A prosthetic shin is charged through a dish in its calf. Behind the dish's floor this part holds a receiving coil (a ring of 26 mm outside, 10.4 mm inside and 1 mm thick), a 10 × 3 mm magnet at its centre that draws the charger, and a 3 mm lamp. Take the rear faces of the frame's fork as datum: they run from 14.2 to 20 mm on each side of the middle. The dish's floor is centred 14 mm behind them, 184 mm below the knee axis, faces 11° downward and is 1.2 mm thick. Seen from behind and measured along the floor, the lamp's window lies 12 mm to the right and 16.5 mm up from its centre. Between the fork's arms rocks a damper's foot of 28 mm diameter, level with the datum; its valve block comes down to 162 mm below the axis. The coil should lie as close to the floor as it can. Loads are a few newtons; 2,000 a year.

Metal near the coil would soak up its field, so the seat is plastic: PC-ABS, moulded square to the coil's bed so that the sloping face needs no slide.

The only firm ground is the fork, on either side of a moving damper. The seat is therefore a bridge 11 mm high with walls of 1.8 mm. Its two feet lie flat on the fork and are bonded there, about 40 mm across; between its legs 29 mm stay free for the damper's foot.

On the bridge sits a disc 3 mm thick, leaning by the same 11° as the dish. The coil lies on it, with 0.4 mm left to the floor, so that tolerances never press shell and coil together. A pocket 2 mm deep takes the magnet; its third millimetre stands up inside the ring, so both end level. A short arm, 1.8 mm thick, carries the lamp in a 3.2 mm hole behind its window, and stays below the valve block.

The model, in build123d:

```python
"""Coil seat. A bridge over the damper's foot. It holds coil and magnet under the floor of the charger's dish, and the lamp behind its window.

The origin lies on the knee axis, midway between the fork's arms; y points to the rear and z up. The datum, the fork's rear faces, is at y = 14.5."""

import math
from build123d import *

FRAME_BACK = 14.5
BOND = 0.1
COIL_D = 26
COIL_T = 1
COIL_PLAY = 0.4
COIL_SEAT_T, COIL_SEAT_W, COIL_BRIDGE_W, COIL_BRIDGE_L, COIL_BRIDGE_AT, COIL_BRIDGE_T = 3, 39, 33, 11, -2.5, 1.8
DOCK_AT = (28.5, -184)
DOCK_LEAN = 11
DOCK_FLOOR = 1.2
DOCK_MAGNET_D = 10
DOCK_MAGNET_T = 3
LAMP_D = 3
LAMP_AT = (12, 16.5)
SHUT_OFF = 3


def sin(degrees):
    return math.sin(math.radians(degrees))


def cos(degrees):
    return math.cos(math.radians(degrees))


DOWN = (Align.CENTER, Align.CENTER, Align.MAX)
FRONT = Plane.XZ  # sketches in x and z


def facing(at, way):
    """A place whose z points the given way."""
    return Location(Plane(at, z_dir=way))


DOCK = Plane((0, *DOCK_AT), x_dir=(-1, 0, 0), z_dir=(0, cos(DOCK_LEAN), -sin(DOCK_LEAN)))  # the floor of the charger's dish
COIL_BED = DOCK.offset(-DOCK_FLOOR - COIL_PLAY - COIL_T)


def coil_seat_form():
    deck, lamp_at = COIL_BED.offset(COIL_BRIDGE_T - COIL_SEAT_T), Vector(LAMP_AT)
    with BuildPart() as form:
        with BuildSketch(deck):  # its feet lie on the fork
            with Locations((0, COIL_BRIDGE_AT)):
                Rectangle(COIL_SEAT_W, COIL_BRIDGE_L)
        extrude(amount=-15, taper=-SHUT_OFF)
        split(bisect_by=FRONT.offset(-FRAME_BACK - COIL_BRIDGE_T))
        with BuildSketch(deck):
            with Locations((0, COIL_BRIDGE_AT)):
                Rectangle(COIL_BRIDGE_W, COIL_BRIDGE_L)
        extrude(amount=-15, taper=-SHUT_OFF)
        with BuildSketch(deck):
            SlotCenterPoint(lamp_at / 2, lamp_at, LAMP_D + 2 * COIL_BRIDGE_T)
            with Locations(lamp_at):
                Circle(LAMP_D / 2 + BOND, mode=Mode.SUBTRACT)
        extrude(amount=-COIL_BRIDGE_T)
        with Locations(COIL_BED):
            Cone(COIL_D / 2 + BOND, COIL_D / 2, COIL_SEAT_T, align=DOWN)
            Hole(DOCK_MAGNET_D / 2 + BOND, DOCK_MAGNET_T - COIL_T)
    return form.part


def coil_seat_room():
    with BuildPart() as room:
        with BuildSketch(COIL_BED.offset(-COIL_SEAT_T)):
            Rectangle(COIL_BRIDGE_W - 2 * COIL_BRIDGE_T, 100)
            with Locations(LAMP_AT):
                Rectangle(4 * LAMP_D, 4 * LAMP_D)
        extrude(amount=-25, taper=-SHUT_OFF)
        with Locations(facing((0, FRAME_BACK, DOCK_AT[1]), (0, 1, 0))):
            Box(150, 150, 40, align=DOWN)
    return room.part


form = coil_seat_form()
room = coil_seat_room()

with BuildPart() as piece:
    add(form)
    add(room, mode=Mode.SUBTRACT)

result = piece.part
```
